An FPV camera hangs between two of these side pieces in the nose of a small quadcopter. Take the camera's pivot, an M2 screw, as datum, with x toward the tail. A second M2 screw sits 8 mm behind it and swings down by 45° as the camera tilts up, and must lock anywhere on the way.

Plates 2 mm thick lie above and below, their facing surfaces 15 mm from the pivot and held 30 mm apart by screwed posts. Each plate has two slots in line with the piece, 7.3 × 1.6 mm with round ends, at x = -1.3 and 15.6. The posts are 5 mm across, at x = -10 and 26, with axes 1.55 and 2.55 mm inboard of the slots' centreline. The piece carries only the camera, but must not rattle under motor vibration. Make 20,000 a year.

Rattle is the problem here, not strength. The cheek is routed from 1.5 mm carbon-epoxy sheet, which enters the 1.6 mm slots; phenolic laminate is for fit checks.

At that thickness the slots' round ends leave 6.26 mm between the corners. The tabs are 6.3 mm long, so they wedge lightly. They end flush with the plates' outer faces and have 0.3 mm chamfers to start them. The shoulders are 30.08 mm apart against 30 mm between the plates, so the post screws pinch the cheek. Both fits rely on close routing and need a trial. They rely as much on what is bought: sheet under 1.48 mm leaves the tabs loose, and posts over 30.08 mm take away the pinch. So measure each batch of both before routing, and set the tabs' length and the shoulders' spacing to suit.

Round reliefs, 1.6 mm across, beside each tab let a 1.5 mm cutter through and the shoulders seat fully. The pivot hole is 2.2 mm, and an arc slot of the same width at 8 mm radius gives the 45° of tilt. The front edge clears its post by only 0.2 mm. The back edge is hollow.

The model, in build123d:

```python
"""Camera cheek. Lies flat: x runs toward the tail, with the camera's pivot at x = -57, and y is the height from the pivot."""

from build123d import *

PLATE_T = 2
CHEEK_T = 1.5
POST_H = 30
M2_CLEAR = 2.2
LEAD_IN = 0.3
CHEEK_PINCH = 0.04  # each shoulder stands this far past the posts' ends, so the posts' screws clamp the cheeks between the plates
CHEEK_H = POST_H + 2 * CHEEK_PINCH
TAB_YS, TAB_L = (-58.3, -41.4), 6.3  # the tabs' corners wedge in the slots' round ends
TAB_RELIEF_D = 1.6
CHEEK_FRONT, CHEEK_BACK, CHEEK_CORNER_R = -64.4, -35.3, 0.5
CHEEK_SCOOP, CHEEK_SCOOP_R = 4, 16  # hollow back edge
CAMERA_Y, CAMERA_TILT, CAMERA_LOCK_R = -57, 45, 8  # pivot and locking slot, M2

with BuildPart() as cheek:
    with BuildSketch() as outline:
        with Locations(((CHEEK_FRONT + CHEEK_BACK) / 2, 0)):
            RectangleRounded(CHEEK_BACK - CHEEK_FRONT, CHEEK_H, CHEEK_CORNER_R)
        with Locations([(y, 0) for y in TAB_YS]):
            Rectangle(TAB_L, POST_H + 2 * PLATE_T)
            with GridLocations(TAB_L + TAB_RELIEF_D, CHEEK_H, 2, 2):
                Circle(TAB_RELIEF_D / 2, mode=Mode.SUBTRACT)
        rows = outline.vertices().group_by(Axis.Y)
        chamfer(rows[0] + rows[-1], LEAD_IN)
        with Locations((CHEEK_BACK - CHEEK_SCOOP + CHEEK_SCOOP_R, 0)):
            Circle(CHEEK_SCOOP_R, mode=Mode.SUBTRACT)
        SlotArc(Edge.make_circle(CAMERA_LOCK_R, Plane((CAMERA_Y, 0, 0)), -CAMERA_TILT, 0), M2_CLEAR, mode=Mode.SUBTRACT)
    extrude(amount=CHEEK_T)
    with Locations((CAMERA_Y, 0)):
        Hole(M2_CLEAR / 2)

result = cheek.part
```
